Inside a quadcopter's hub, a radio receiver of 36 x 22 x 7.5 mm is taped to the floor plate at its centre, long side along x. Design the piece that fences it in and also seats six M3 socket screws, with heads 5.5 mm across and 3 mm high.

From the plate's centre, the screws stand at (±42, ±12.5) and (0, ±22) and pass down through the plate. The outer four hold landing gear and battery below, about 25 N together in a hard jolt.

Headroom is short. Three screw tips from the board above end 5.6 mm over the plate, at (1.2, 25.4), (21.6, 25.4) and (-5.7, 19.3). Wires are laid on the plate wherever this piece leaves room, so cover no more than needed. It sits outdoors in a craft open at the sides. We build 30 a year and won't pay for tooling.

The headroom sets the height: 5 mm, which passes 0.6 mm under the screw tips. Each head sinks 3 mm into a 6 mm bore and ends flush, with 2 mm of plastic beneath it. In the jolt an outer screw pulls 25 / 4 = 6 N on a 14.7 mm² ring under its head, or 0.4 MPa.

The middle is an open frame, 36.6 x 22.6 mm inside, so the receiver has 0.3 mm all round and its tape reaches the plate. The walls are 2.5 mm thick, and the upper inner edge is chamfered to guide the receiver in.

Six rounded ears, 9 mm wide, reach only to the screws. The outer four fork from an 18 mm spine, and the plate between the ears stays free for wires.

ASA suits outdoor use. Thirty a year without tooling means printing; the tray lies on its flat underside, and its bores open upward.

The part in CadQuery (millimetres):

```python
"""Receiver tray."""

import math

import cadquery as cq

SIDES = (1, -1)
LEAD_IN = 0.4
M3_PRINTED_HOLE = 3.4
INSIDE_R = 1  # corners of the receiver's opening
EAR_AT, MID_EAR_Y, EAR_D = (42, 12.5), 22, 9
GEAR_BOLTS = [(sx * EAR_AT[0], sy * EAR_AT[1]) for sx in SIDES for sy in SIDES]  # these four alone hold the landing gear and battery
TRAY_BOLTS = [(0, sy * MID_EAR_Y) for sy in SIDES]  # these hold the tray to the bottom plate
TRAY_H = 5
TRAY_WALL, TRAY_PLAY, TRAY_SPINE, TRAY_FORK = 2.5, 0.3, (64, 18), (31, 6.5)
HEAD_BORE, HEAD_DEPTH = 6, 3
RECEIVER = (36, 22, 7.5)


def rounded_block(length, width, radius):
    return cq.Workplane("XY").rect(length, width).extrude(TRAY_H).edges("|Z").fillet(radius)


room = (RECEIVER[0] + 2 * TRAY_PLAY, RECEIVER[1] + 2 * TRAY_PLAY)
tray = (
    rounded_block(room[0] + 2 * TRAY_WALL, room[1] + 2 * TRAY_WALL, TRAY_WALL + INSIDE_R)
    .union(rounded_block(*TRAY_SPINE, TRAY_WALL))
    .union(cq.Workplane("XY").slot2D(2 * MID_EAR_Y + EAR_D, EAR_D, 90).extrude(TRAY_H))
)
for sx in SIDES:
    for sy in SIDES:
        ear, root = cq.Vector(sx * EAR_AT[0], sy * EAR_AT[1]), cq.Vector(sx * TRAY_FORK[0], sy * TRAY_FORK[1])
        arm = ear - root
        fork = (
            cq.Workplane("XY", origin=((ear + root) / 2).toTuple())
            .slot2D(arm.Length + EAR_D, EAR_D, math.degrees(math.atan2(arm.y, arm.x)))
            .extrude(TRAY_H)
        )
        tray = tray.union(fork)

tray = tray.cut(rounded_block(*room, INSIDE_R))
tray = tray.edges(
    cq.selectors.BoxSelector(
        (-room[0] / 2 - 0.1, -room[1] / 2 - 0.1, TRAY_H - 0.1),
        (room[0] / 2 + 0.1, room[1] / 2 + 0.1, TRAY_H + 0.1),
        boundingbox=True,
    )
).chamfer(LEAD_IN)

result = (
    tray.faces(">Z")
    .workplane(origin=(0, 0, TRAY_H))
    .pushPoints(GEAR_BOLTS + TRAY_BOLTS)
    .cboreHole(M3_PRINTED_HOLE, HEAD_BORE, HEAD_DEPTH)
)
```
